A finger switches a small drone on through this key, which passes the press from the outer shell to a tactile switch on the circuit board. Measured up from the board and out from the switch's centre, the switch body is 4.2 x 3.2 mm and its button tops out at 2.5 mm, moving 0.15 mm at 1.6 N. The shell above has a 10 mm square opening with 2.8 mm corners; the wall round it ends 6.4 mm up, and the outer surface lies about 8.9 mm up, falling 3.4° toward the tail. The key must not drop out, must never hold the switch down, and has to stay upright on the switch while the shell is fitted. The maker needs 100,000 a year.

Two things could go wrong here: the shell pressing on the switch, and the key toppling before the shell is on. So the key rests on the button alone. Its 1 mm flange stands 1 mm out all round and ends 0.3 mm below the shell's stop, which keeps the key in but never loads it.

Under the cap a cross of thin ribs, 0.55 mm at their feet, reaches down to 0.9 mm above the board. A notch in the cross fits over the switch with 0.15 to 0.2 mm a side, so the key stands astride it during assembly. The notch's roof is what presses the button.

The cap is 9.6 mm square, 0.2 mm clear of the opening on each side, and its top follows the slope of the shell. A groove 0.15 mm deep, a broken ring with a bar, lets a finger find it. It is moulded in ABS and hollowed to walls of about 1 mm. The top is only 1.15 mm thick: ribs of 1.1 mm at their feet would widen with their draft to 1.25 mm where they join it, and it would sink along the cross. So they are 0.7 mm thick there, about 60% of the top, which leaves 0.55 mm at their feet.

The model, in FreeCAD:

```python
"""Power key, where it stands in the drone: the board's top is at z = 37, the switch's centre at x = 0, y = 22.4, and the tail lies toward +y."""

import math
import FreeCAD as App
import Part
from FreeCAD import Vector

THIN, SKIN, DRAFT = 1.0, 1.15, 1.0
RIB = 0.55  # the cross's ribs at their feet; they widen to 0.7 at the top, about 60% of SKIN, against sink marks
CORNER_R = 0.55
ROOF = [  # y, crown z
    (-72, 42.0),
    (-66, 43.5),
    (-59, 44.9),
    (-47, 46.9),
    (-35, 47.9),
    (-23, 48.0),
    (-11, 47.6),
    (4, 46.9),
    (22, 45.9),
    (39, 44.8),
    (43, 44.2),
    (46, 42.6),
    (52, 36.4),
]
KEY_Y = 22.4
KEY_SIZE = 9.6
KEY_R = 2.6
KEY_STOP = 43.4
KEY_PLAY = 0.3
BOARD_T = 1.0
BOARD_Z = 36.0
BOARD_TOP, SWITCH_W, SWITCH_L, SWITCH_H = BOARD_Z + BOARD_T, 4.2, 3.2, 2.5


def slope(degrees):
    return math.tan(math.radians(degrees))


def outline(z, inset=0.0):
    """The key's rounded square at a height, moved in by inset."""
    middle = KEY_SIZE / 2 - KEY_R
    arcs = [
        Part.makeCircle(KEY_R - inset, Vector(a * middle, KEY_Y + b * middle, z), Vector(0, 0, 1), 90 * k, 90 * k + 90)
        for k, (a, b) in enumerate(((1, 1), (-1, 1), (-1, -1), (1, -1)))
    ]
    edges = []
    for k, arc in enumerate(arcs):
        edges.append(arc)
        edges.append(Part.makeLine(arc.Vertexes[-1].Point, arcs[(k + 1) % 4].Vertexes[0].Point))
    return Part.Wire(edges)


def drafted(start, end, inset=0.0):
    """A prism on the key's outline that narrows from start toward end."""
    return Part.makeLoft([outline(start, inset), outline(end, inset + abs(end - start) * slope(DRAFT))], True, True)


def block(width, length, start, end, draft):
    """A drafted block with sharp corners; width and length are those at start."""
    inset = abs(end - start) * slope(draft)
    (z1, x1, y1), (z2, x2, y2) = sorted([
        (start, width / 2, length / 2),
        (end, width / 2 - inset, length / 2 - inset),
    ])
    wedge = Part.makeWedge(-x1, z1, -y1, -y2, -x2, x1, z2, y1, y2, x2)  # it tapers along y
    wedge.rotate(Vector(0, 0, 0), Vector(1, 0, 0), 90)
    wedge.translate(Vector(0, KEY_Y, 0))
    return wedge


def coved(room, mouth, radius=CORNER_R):
    """A room that is open at the level mouth, with its floor and its corners rounded."""
    seam = KEY_SIZE / 2 - KEY_R  # here the walls run smoothly into the round corners
    edges = []
    for edge in room.Edges:
        c = edge.CenterOfMass
        if abs(c.z - mouth) > 0.01 and abs(min(abs(c.x), abs(c.y - KEY_Y)) - seam) > 0.01:
            edges.append(edge)
    return room.makeFillet(radius, edges)


def blend(rows, at):
    """The row at a station, on curves through the given rows that never overshoot them."""
    rates = [[(v - u) / (b[0] - a[0]) for u, v in zip(a, b)] for a, b in zip(rows, rows[1:])]
    slopes = [rates[0], *([2 * p * q / (p + q) if p * q > 0 else 0 for p, q in zip(a, b)] for a, b in zip(rates, rates[1:])), rates[-1]]
    k = min(max(sum(r[0] <= at for r in rows) - 1, 0), len(rows) - 2)
    step = rows[k + 1][0] - rows[k][0]
    t = (at - rows[k][0]) / step
    return [(1 + 2 * t) * (1 - t) ** 2 * a + t * (1 - t) ** 2 * step * p + t * t * (3 - 2 * t) * b + t * t * (t - 1) * step * q
            for a, b, p, q in zip(rows[k], rows[k + 1], slopes[k], slopes[k + 1])]


def top(drop):
    """All that lies below the roof line, lowered by drop."""
    y1, y2 = KEY_Y - 10, KEY_Y + 10
    z1, z2 = (blend(ROOF, y)[1] + 0.1 - drop for y in (y1, y2))
    side = Part.makePolygon([
        Vector(-10, y1, 0),
        Vector(-10, y2, 0),
        Vector(-10, y2, z2),
        Vector(-10, y1, z1),
        Vector(-10, y1, 0),
    ])
    return Part.Face(side).extrude(Vector(20, 0, 0))


flange = KEY_STOP - KEY_PLAY  # the key rests on its switch, so the shell never holds that down
ribs = [block(*size, BOARD_TOP + 0.9, 48, -0.6) for size in ((KEY_SIZE - 1.9, RIB), (RIB, KEY_SIZE - 1.9))]
cross = ribs[0].fuse(ribs[1]).common(top(SKIN / 2)).removeSplitter()

key = drafted(flange, 48).common(top(0))
key = key.fuse(Part.Face(outline(flange - THIN, -1)).extrude(Vector(0, 0, THIN))).removeSplitter()  # flange
key = key.cut(coved(drafted(flange - THIN, 48, THIN).common(top(SKIN)).cut(cross), flange - THIN))

# a cross of ribs presses the button, and stands astride the switch until the shell is on
switch = block(SWITCH_W + 0.2, SWITCH_L + 0.2, BOARD_TOP + SWITCH_H, BOARD_TOP, -3)
key = key.fuse(cross.cut(switch)).removeSplitter()

# the groove that a finger finds it by
centre = Vector(0, KEY_Y, flange)
groove = Part.makeCylinder(3, 5, centre).cut(Part.makeCylinder(2.5, 5, centre))
groove.rotate(centre, Vector(0, 0, 1), -90)  # the seam falls in the gap
groove = groove.cut(Part.makeBox(2.4, 3, 5, centre + Vector(-1.2, -3.5, 0)))
groove = groove.fuse(Part.makeBox(0.5, 3.2, 5, centre + Vector(-0.25, -3.6, 0)))
key = key.cut(groove.cut(top(0.15))).removeSplitter()

result = key
Part.show(result)
```
